On a lifting platform stand two short masts with switches that feel the ceiling. Each mast is a 50 mm square aluminium tube, welded upright on the foot that I'd like you to design. The mast's top is 500 mm above the platform. Take a hand pulling there with 100 N, from any side.

The platform is 5 mm aluminium sheet. Two M6 × 12 screws come up through it from below, 42 mm on either side of the mast's middle, in line with the platform's edge. Nobody should have to hold nuts from above. Across that line there is room for 54 mm from the mast's middle toward the edge, and 49 mm the other way, where an extractor stands. Quantity: 20 a year.

The foot needs threads of its own, because the screws come from below and nobody is to hold nuts above. It is 8 mm thick: the screws enter by 7 mm and don't reach the top. The material is 6061-T6, which can be welded to the aluminium mast. The outline and holes are cut by laser, and the threads follow in a jig.

A pull of 100 N at 500 mm makes 50 N m. Across the line of screws, the foot tips about its long edge, 32 mm from them. That asks about 780 N of each M6, which is modest.

The foot is 110 × 64 mm. Its width leaves 7 mm beside the tube for the weld and stays well inside the room on both sides. Its length leaves 13 mm from each screw to the end. The corners are rounded to 5 mm.

The part in CadQuery (millimetres):

```python
"""Mast foot."""

import cadquery as cq

EDGE_T = 8
MAST = 50
MAST_FOOT = 110
MAST_PITCH = 84

foot = (
    cq.Workplane("XY")
    .rect(MAST_FOOT, MAST + 14)
    .extrude(EDGE_T)
    .edges("|Z")
    .fillet(5)
    .faces(">Z")
    .workplane(origin=(0, 0, EDGE_T))
    .rarray(MAST_PITCH, 1, 2, 1)
    .hole(6)
)

result = foot
```
